An unmanned helicopter carries its petrol and oil mixture in two equal tanks, one on each side of the frame. Design the tank; twenty are needed a year.

Datum: the frame's upright side plate and the top of the tray under the tank.

- Foam pads, 4 mm thick when pressed, lie on the plate and on the tray.
- The tray's outer lip has a rubber edge, whose inner face is 104.5 mm from the plate and whose top is 11.5 mm above the tray. It has to hold the tank inward.
- A rubber grommet presses down on the tank's top, 184 mm above the tray. The filler neck passes its 32 mm bore, centred 58 mm from the plate, and must fit tightly.
- A 28 mm expanding stopper closes the neck, whose top is 204 mm above the tray.
- At least 2.4 litres.
- Landings at 6.4 g, and -30 to +40 °C.

Height follows from the supports: 184 less the 4 mm pad makes 180 mm. The neck's centre is 54 mm outside the pads, so a tank 108 mm deep has its neck in the middle. A length of 165 mm then gives 2.7 litres inside a 2.5 mm wall.

The 25 mm corners do two jobs. They let the material run evenly round the mould, and the lower outer one rests against the tray's rubber edge. That edge lies inside the tank's full depth, so it stops the tank sliding out.

The neck is 34 mm outside, 2 mm over the grommet's bore, so it is gripped. It is 28 mm inside for the stopper, and 20 mm high, which brings its top to 204 mm.

HDPE resists petrol and stays tough in the cold. Rotational moulding makes a seamless hollow body in a simple two-part mould, which suits twenty a year; a blow mould would cost far more. The neck is moulded closed, then drilled open.

The model, in FreeCAD:

```python
"""Fuel tank, from the middle of its underside, which lies 58 mm out from the side plate and 4 mm above the tray; y runs across the frame, z up."""

import FreeCAD as App
import Part
from FreeCAD import Vector

TANK = (165, 108, 180)
TANK_CORNER = 25
TANK_WALL = 2.5
NECK_D = 34
NECK_H = 20
NECK_BORE = 28


def tank_skin(inset=0):
    """The tank's outside, or the room that lies so far inside it."""
    length, width, height = (size - 2 * inset for size in TANK)
    skin = Part.makeBox(length, width, height, Vector(-length / 2, -width / 2, inset))
    skin = skin.makeFillet(TANK_CORNER - inset, skin.Edges)
    neck_d = NECK_BORE if inset else NECK_D
    neck = Part.makeCylinder(neck_d / 2, TANK[2] / 2 + NECK_H, Vector(0, 0, TANK[2] / 2))
    skin = skin.fuse(neck).removeSplitter()
    if inset:
        edges = [e for e in skin.Edges if not e.Degenerated]
        rims = [e for e in edges if isinstance(e.Curve, Part.Circle) and abs(e.Curve.Radius - NECK_BORE / 2) < 0.01]
        skin = skin.makeFillet(inset - 0.2, [min(rims, key=lambda e: e.CenterOfMass.z)])
    return skin


tank = tank_skin().cut(tank_skin(TANK_WALL))

result = tank
Part.show(result)
```
